The cutting head of a tracked mower swings up and down on two fixed trunnions. One of these parts on each side joins the head's sheet-metal hood to its trunnion bush.

Requirements, from the pivot axis (u forward, v up, mm):
- Hold a bronze bush of 70.09 outside diameter, pressed in square to the arm's face.
- Join the hood on its upright rear face at u 86, which spans v -150 to 18, and on its level ledge at v 18, from u 86 to 150. The hood rises at 45 degrees beyond that. The bend between rear face and ledge has an outside radius of 6.9 mm.
- Carry 4.4 kN in any direction in the plane of swing: half the lift cylinder's 5 kN, half the head's weight, and a 1,500 N push taken on one side.
- Swing through 34 degrees, outdoors, in dust and wet grass.
- 600 a year.

A flat plate in the plane of swing carries this load edge-on, so I cut the arm by laser from 9.53 mm S235 and need no folds. Only the bush seat wants accuracy. It is bored to 70 mm on the mill, which leaves 0.09 mm of press.

The eye has a 50 mm radius, or 15 mm of steel round the seat. With 4.4 kN across both sides of the ring that is 4,400 / (2 × 15 × 9.53) = 15 MPa.

From the eye the plate widens to meet the hood. It bears on the rear face over 123 mm and on the ledge over 53 mm, so the weld runs round a corner and resists twisting in both directions. A sharp inner corner would stand up to 2.9 mm off the hood's rounded bend just where the weld turns. So that corner has a 6 mm radius, which leaves a gap of 0.4 mm at most. At the rear face the arm is about 148 mm deep, and 4.4 kN at 86 mm bends it to only 11 MPa. The thickness serves the bush seat and sideways stiffness more than strength. The arm stops 4 mm short of the hood's rising bend, to keep the weld off it.

The model, in FreeCAD:

```python
"""Head arm."""

import math
import FreeCAD as App
import Part
from FreeCAD import Vector

T10 = 9.53
HOOD = ((86, -153), (86, 18), (150, 18), (206, 74), (373, 74), (477, -46), (506, -46))
HEAD_ARM_R = 50
BUSH_D = 70


def polar(r, angle, centre=(0, 0)):
    return Vector(centre[0] + r * math.cos(math.radians(angle)), centre[1] + r * math.sin(math.radians(angle)), 0)


(u, _), (_, v), ledge = HOOD[0], HOOD[1], HOOD[2][0]
# The inner corner's radius follows the hood's bend
bend = 6
bend_start, bend_end = Vector(u, v - bend, 0), Vector(u + bend, v, 0)
bend_middle = polar(bend, 135, (u + bend, v - bend))
start, end = polar(HEAD_ARM_R, -122), polar(HEAD_ARM_R, 80)

outline = Part.Wire([
    *Part.makePolygon([start, Vector(u, -112, 0), bend_start]).Edges,
    Part.Arc(bend_start, bend_middle, bend_end).toShape(),
    *Part.makePolygon([bend_end, Vector(ledge - 4, v, 0), Vector(ledge - 4, v + 8, 0), end]).Edges,
    Part.Arc(end, Vector(-HEAD_ARM_R, 0, 0), start).toShape(),
])
arm = Part.Face(outline).extrude(Vector(0, 0, T10))
arm = arm.cut(Part.makeCylinder(BUSH_D / 2, T10))

result = arm
Part.show(result)
```
